Two fingers wind a desk toy with this part, and may lean on it with 0.2 N·m once the spring is tight. It fits a steel square of 2.5 mm with 0.5 mm corner radii, which runs from a shoulder 3.7 mm in front of the body to 12.0 mm in front; the axis is level and 34.6 mm above the table. To miss the legs it has to turn within a radius of 12 mm up to 12 mm in front of the body, and within 20 mm beyond that. It must end within 32 mm of the body so that it stays behind the front feet. Once fitted it must not come off or work loose. The maker's presses have no side action, 50,000 are needed a year, and the colour is part of the toy's look.

A solid stem joined to a flat wing would be two pieces and a joint. Instead I blank both from 1.0 mm DC01 and roll the stem into a square tube 8.4 mm long. With no side action, that takes two dies: the first stands the walls up as a trough, the second curls them in until the edges meet at a seam.

A broach then sizes the socket to 2.42 mm, 0.08 mm tight on the square. The seam lets the tube spring open a little, so it grips without splitting. It is painted with the socket plugged, because paint would spoil the fit.

The wing is 32 mm long and turns at a radius of about 16 mm. Each half takes 100 N·mm, and 100/(10.7 × 1²/6) = 56 MPa is easy for this sheet. A flowing neck joins the trough to the flat, which leaves the wing 1.7 mm off the axis. It has two 4.2 mm holes.

The model, in FreeCAD:

```python
"""Key. One blank: the wing runs into a trough, whose walls close to a square tube and meet at a seam."""

from math import cos, radians, sin

import FreeCAD as App
import Part
from FreeCAD import Vector

KEY_TIGHT = 0.08
SQUARE = 2.5
SQUARE_R = 0.5
KEY_T, STEM_Y, STEM_L, KEY_SEAM = 1.0, -3.7, 8.4, 0.04
KEY_NECK = ((0, 90, 1.5), (1, 80, 1.4), (2, 55, 1.4), (3, 22, 1.8), (3.8, 1, 3.2))  # past the tube, wall angle, wall length
KEY_HOLE_Y, KEY_HOLE_PITCH, KEY_HOLE_D, KEY_END_R, KEY_BACK, KEY_WAIST = -23.5, 22.0, 4.2, 5.1, 8.2, 2.5


def polar(r, angle):
    """A vector in the YZ plane, its angle measured from Y."""
    return Vector(0, r * cos(radians(angle)), r * sin(radians(angle)))


def strip(start, heading, moves, t):
    """The section of a bent strip. moves: a straight length, or (degrees to the left, radius of the middle line)."""
    at, sides = Vector(start), ([], [])
    tips = [(at, heading)]
    for move in moves:
        if isinstance(move, tuple):
            turn, r = move
            left = 90 if turn > 0 else -90
            centre = at + polar(r, heading + left)
            stations = [(centre - polar(r, heading + turn * f + left), heading + turn * f) for f in (0, 0.5, 1)]
        else:
            stations = [(at, heading), (at + polar(move, heading), heading)]
        for edges, side in zip(sides, (90, -90)):
            points = [p + polar(t / 2, h + side) for p, h in stations]
            curve = Part.Arc(*points) if len(points) == 3 else Part.LineSegment(*points)
            edges.append(curve.toShape())
        at, heading = stations[-1]
    tips.append((at, heading))
    ends = [Part.LineSegment(p + polar(t / 2, h + 90), p + polar(t / 2, h - 90)).toShape() for p, h in tips]
    return Part.Wire([ends[0], *sides[0], ends[1], *sides[1][::-1]])


KEY_BORE = SQUARE - KEY_TIGHT  # broached, and left bare of paint; the seam lets the stem spring over the arbor
KEY_FLAT = KEY_BORE - 2 * SQUARE_R
KEY_CORNER = (90, SQUARE_R + KEY_T / 2)
KEY_HALF = [KEY_FLAT / 2, KEY_CORNER, KEY_FLAT, KEY_CORNER, (KEY_FLAT - KEY_SEAM) / 2]  # round the stem, from the middle of its floor to the seam


def key_wing():
    """The wing's outline: x runs from the stem's mouth outward."""
    x, y = STEM_Y - KEY_HOLE_Y, KEY_HOLE_PITCH / 2
    back_r = (KEY_BACK**2 + y**2 - KEY_END_R**2) / (2 * (KEY_BACK - KEY_END_R))
    waist_r = (KEY_WAIST**2 + y**2 - KEY_END_R**2) / (2 * (KEY_END_R - KEY_WAIST))
    end = Vector(x, y, 0)
    back = end + (end - Vector(x - KEY_BACK + back_r, 0, 0)).normalize() * KEY_END_R
    waist = end + (Vector(x + KEY_WAIST + waist_r, 0, 0) - end).normalize() * KEY_END_R
    back_low, waist_low = Vector(back.x, -back.y, 0), Vector(waist.x, -waist.y, 0)
    arcs = [
        Part.Arc(back, Vector(x - KEY_BACK, 0, 0), back_low),
        Part.Arc(back_low, Vector(x, -y - KEY_END_R, 0), waist_low),
        Part.Arc(waist_low, Vector(x + KEY_WAIST, 0, 0), waist),
        Part.Arc(waist, Vector(x, y + KEY_END_R, 0), back),
    ]
    return Part.Face(Part.Wire([arc.toShape() for arc in arcs]))


def trough_bend(angle):
    """Centre and middle radius of the trough's right-hand bend, where its wall stands at angle."""
    r = (SQUARE_R + KEY_T / 2) * 90 / angle
    return Vector(0, KEY_FLAT / 2, r - (KEY_BORE + KEY_T) / 2), r


def key_section(x, angle, lip):
    """The stem's trough at x: its walls stand at angle, and run on straight for lip."""
    centre, r = trough_bend(angle)
    edge, wall = centre + polar(r, angle - 90) + polar(lip, angle), [(angle, r), lip]
    return strip(Vector(x, -edge.y, edge.z), -angle, [*wall[::-1], KEY_FLAT, *wall], KEY_T)


bottom = -KEY_BORE / 2 - KEY_T
neck_l = KEY_NECK[-1][0]

# square tube, in two halves
half = Part.Face(strip(Vector(0, 0, -(KEY_BORE + KEY_T) / 2), 0, KEY_HALF, KEY_T)).extrude(Vector(STEM_L, 0, 0))
other_half = half.mirror(Vector(0, 0, 0), Vector(0, 1, 0))

# trough: lofted walls on a flat floor
trough = Part.makeLoft([key_section(STEM_L + x, angle, lip) for x, angle, lip in KEY_NECK], True, False, False, 8)
middle = Part.makeBox(neck_l + 2, KEY_FLAT, KEY_T + 2, Vector(STEM_L - 1, -KEY_FLAT / 2, bottom - 1))
walls = trough.cut(middle)
floor = Part.makeBox(neck_l, KEY_FLAT, KEY_T, Vector(STEM_L, -KEY_FLAT / 2, bottom))

stem = half.multiFuse([other_half, floor, *walls.Solids]).removeSplitter()

# wing, from the end of the trough outward
wing = key_wing().extrude(Vector(0, 0, KEY_T))
wing = wing.cut(Part.makeBox(STEM_L + neck_l, 2 * KEY_HOLE_PITCH, KEY_T, Vector(0, -KEY_HOLE_PITCH, 0)))
for y in (KEY_HOLE_PITCH / 2, -KEY_HOLE_PITCH / 2):
    wing = wing.cut(Part.makeCylinder(KEY_HOLE_D / 2, KEY_T, Vector(STEM_Y - KEY_HOLE_Y, y, 0)))
wing.translate(Vector(0, 0, bottom))

result = stem.fuse(wing).removeSplitter()
Part.show(result)
```
